Grease in a robot wrist's gear must not reach the motor behind it. The gear's fixed ring sits in a 70 mm bore, held by ten M3 screws on a 62 mm circle of twelve equal places. The bore's floor is open inside a 52 mm circle. At 0° there is no screw, because the floor is open there too, 18 mm wide with corners of 3.3 mm radius, and from 21 to 34.4 mm off centre, to let the motor pass. At 90° fresh grease comes up through a 2.5 mm hole. Between floor and ring, 0.46 mm is free for this part, next to a spacer that keeps it off the turning gear. It stays clamped and does not move. Its faces get anaerobic flange sealant. Supply 400 a year.

The job needs a thin wall that stays flat over an open floor, in a gap of under half a millimetre. Stainless 304 sheet of 0.46 mm fills the gap, does not rust in grease that may take up water, and is laser-cut without tooling.

The disc is 69.7 mm across, 0.15 mm clear of the bore all round, so it drops in. It is closed in the middle and at 0°, but there it does not quite cover an opening 18 mm wide. Such an opening's two outer corners reach 34.92 mm off centre and the disc 34.85 mm, which leaves a slit of 0.07 mm at each, or 0.22 mm if the disc lies to the far side; the sealant does not cure in an open slit. So the wrist body's designer is asked to narrow the opening from 18 to 12 mm: its corners then reach 34.52 mm, and the disc covers them by at least 0.18 mm. The motor is round, 28 mm across there, and stays 0.58 mm below the floor's face, so it still passes. That alone is not enough: between the opening's outer edge and the bore's wall the floor is a lip 0.6 mm wide and, over the motor's 29 mm bore, only 0.08 mm thick, which may break out. So the fitter puts the sealant on the gear ring's rim as well. The ring has 0.02 mm of play in its bore, where the sealant does cure, and no grease then comes round it to the disc's edge. Neither step changes the disc. Eleven holes of 3.4 mm follow the 62 mm circle: ten for the screws, which clamp it under the gear ring, and one at 90° that lets the grease through. That hole is larger than the 2.5 mm way below, so a small shift cannot block it. The missing twelfth hole also shows the fitter which way round the disc goes.

CAD program (FreeCAD, mm):

```python
"""J5 grease lid."""

import math
import FreeCAD as App
import Part
from FreeCAD import Vector


def ring(pcd, n):
    return [Vector(pcd / 2 * math.cos(math.radians(k * 360 / n)), pcd / 2 * math.sin(math.radians(k * 360 / n)), 0) for k in range(n)]


CLEAR = {3: 3.4}
SHIM = 0.46  # thickness of the lid's sheet
G5_D = 70
G5_RING_HOLES = ring(62, 12)
GREASE_WAY = [G5_RING_HOLES[3]]  # fresh grease comes up through this hole, at 90 degrees
J5_SPLINE_SCREWS = G5_RING_HOLES[1:3] + G5_RING_HOLES[4:]  # the J6 motor passes under the first hole

# The disc covers the motor's opening where that is 12 mm wide; the gear ring's rim gets sealant too
disc = Part.makeCylinder(G5_D / 2 - 0.15, SHIM)
holes = [Part.makeCylinder(CLEAR[3] / 2, SHIM + 2, spot - Vector(0, 0, 1)) for spot in J5_SPLINE_SCREWS + GREASE_WAY]

result = disc.cut(holes)
Part.show(result)
```
